- This part closes the top of a drone's battery case and continues the aircraft's roof. It goes on before the case is lowered over the cells, and carries no working load.
- Datum: y rearward from the case's front wall, z up from the front of the case's rim, x from the middle.
- The rim runs at z 0 to y 6, then falls to -3.3 at y 34, -7.0 at y 62 and -9.9 at y 83, where the case's own roof begins. Its half width goes from 31.0 at y 6 to 27.6 at y 83.
- The case's walls are 1.2 thick.
- Ahead of the case, the aircraft's top cover has a recess for it: 20 long, half width 29.2 at the tip and 32.2 at the rear, floor at z -0.7, or -0.2 while the battery is pressed home to latch.
- Outer faces lie flush with case and cover. The roof has a crease on each side, with a bevel falling outward from it: 27.2 from the middle at z 6.1 on the cover by the recess's tip, and 22.1 from the middle at z -4.6 on the case at y 83.
- Lithium cells lie below. Outdoors, dry, 0 to 40 °C.
- 20,000 a year.

With no load to carry, the lid needs only to keep its shape, stay flush and resist flame from the cells. A moulded shell of flame-retardant PC-ABS, 1.2 mm thick like the case, does the first two and bonds well to its own kind. Flame it resists only in part: it goes out by itself once a small flame is gone, but PC-ABS softens at little over 100 °C, and a cell in thermal runaway blows out gas at several hundred. The lid must not be counted on to hold back a burning cell. For that it must be lined with mica sheet, about 0.5 mm thick, bonded inside across the roof and down both bevels, and tried over a cell driven into runaway. The case is of the same plastic and needs the same lining, or the fire goes round the lid.

The shell follows the roof's facets and runs 20 mm forward as a brow into the cover's recess. The brow is open underneath, so a cross rib 1.3 mm thick stands on the case's front wall and closes the battery there.

A bonded edge this thin would slide about while the adhesive sets. Three tabs on each side, 6 mm long and 1.1 thick, reach about 1.8 mm below the rim and lie about 0.1 mm inside the case's wall. They place the lid sideways without a fixture.

Shell, rib and tabs all draw along the same upright line, so the mould needs no slides.

The part in CadQuery (millimetres):

```python
"""Battery lid. Here the case's front wall stands at y = -14.2, and the front of its rim at z = 94.5."""

import math
import cadquery as cq

WALL = 1.2
SEAM = 0.2
FLANK = 33
RIM = 64
WELL_FRONT = -14.6
BACK_ROWS = [(-36, 27.3, 100.7, 31.6, 97.1), (-8, 26.2, 99.7, 31, 95.2), (20, 24.5, 96.6, 29.8, 91.9), (48, 23, 93, 28.5, 88.2),
             (76, 21.8, 88.8, 27.3, 84.2), (104, 20.6, 83.9, 26.2, 79.4), (134, 19.5, 78.1, 24.8, 74)]
CROWN = 1.2
CROWN_RADIUS = 300
BROW, BROW_FLOOR = [(29, -34), (32, -20)], 94.3  # the battery lid reaches forward over the top cover
LID_REAR = 69


def both(half):
    """A symmetric outline from its right half."""
    return [*half, *[(-x, y) for x, y in reversed(half) if x]]


def inset(corners, d):
    """The counterclockwise outline moved in by d."""
    p = [cq.Vector(*c) for c in corners]
    moved = []
    for k in range(len(p)):
        a, b = (p[k] - p[k - 1]).normalized(), (p[(k + 1) % len(p)] - p[k]).normalized()
        q = p[k] + cq.Vector(-a.y - b.y, a.x + b.x) * (d / (1 + a.dot(b)))
        moved.append((q.x, q.y))
    return moved


def slab(corners, h0, h1, draft):
    """The outline at h0, extruded to h1 and narrowing by the draft."""
    return (
        cq.Workplane("XY", origin=(0, 0, h0))
        .polyline(corners).close()
        .workplane(offset=h1 - h0)
        .polyline(inset(corners, (h1 - h0) * math.tan(math.radians(draft)))).close()
        .loft(ruled=True)
    )


def block(x0, x1, y0, y1, z0, z1, draft):
    return slab([(x0, y0), (x1, y0), (x1, y1), (x0, y1)], z0, z1, draft)


def back_skin(wall=0.0):
    """The battery's back and flanks, or the room in them."""
    sections = []
    for y, xc, zt, xb, zb in BACK_ROWS:
        corners = inset(both([(FLANK + 0.1, RIM - 4), (FLANK - 0.05, RIM + 2.6), (xb, zb), (xc, zt), (0, zt + CROWN)]), wall)
        # the crown's corner is rounded
        top, r, slope = corners[4][1], CROWN_RADIUS - wall, math.atan2(CROWN, xc)
        x = r * math.sin(slope)
        z = top - x * math.tan(slope)
        sections.append(
            cq.Workplane("XZ", origin=(0, y, 0))
            .polyline([*corners[:4], (x, z)])
            .threePointArc((0, top + r - r / math.cos(slope)), (-x, z))
            .polyline(corners[5:], includeCurrent=True)
            .close()
            .val()
        )
    return cq.Workplane(obj=cq.Solid.makeLoft(sections, False))


PACK_FRONT = WELL_FRONT + 0.4
LID_SEAM = [(-40, BROW_FLOOR + SEAM), (-8, BROW_FLOOR + SEAM), *[(y, zb - 0.7) for y, _, _, _, zb in BACK_ROWS[2:4]], (LID_REAR, 84.6)]


def lid_zone():
    """What belongs to the lid: from just under the bevel up."""
    return cq.Workplane("YZ").polyline([*LID_SEAM, (LID_REAR + 0.5, 110), (-40, 110)]).close().extrude(50, both=True)


def lid_plan(wall):
    return slab(inset(both([*BROW, (BROW[1][0] + 2, BROW[1][1] + 9), (FLANK + 2, LID_REAR + 9)]), wall), 80, 105, 0.6)


mid_skin = back_skin(WALL / 2)

lid = back_skin().intersect(lid_plan(0))
lid = lid.cut(back_skin(WALL).intersect(lid_plan(WALL)))
front = block(-FLANK, FLANK, PACK_FRONT + 0.3, PACK_FRONT + 1.6, BROW_FLOOR, 104, -0.6)
lid = lid.union(front.intersect(mid_skin))  # closes the case behind the brow
lid = lid.intersect(lid_zone())
for y, _, _, xb, zb in BACK_ROWS[1:4]:  # locating tabs
    tab = block(xb - 2.4, xb - 1.3, y - 3, y + 3, zb - 2.5, zb + 5, -0.6).intersect(mid_skin)
    lid = lid.union(tab).union(tab.mirror("YZ"))

result = lid
```
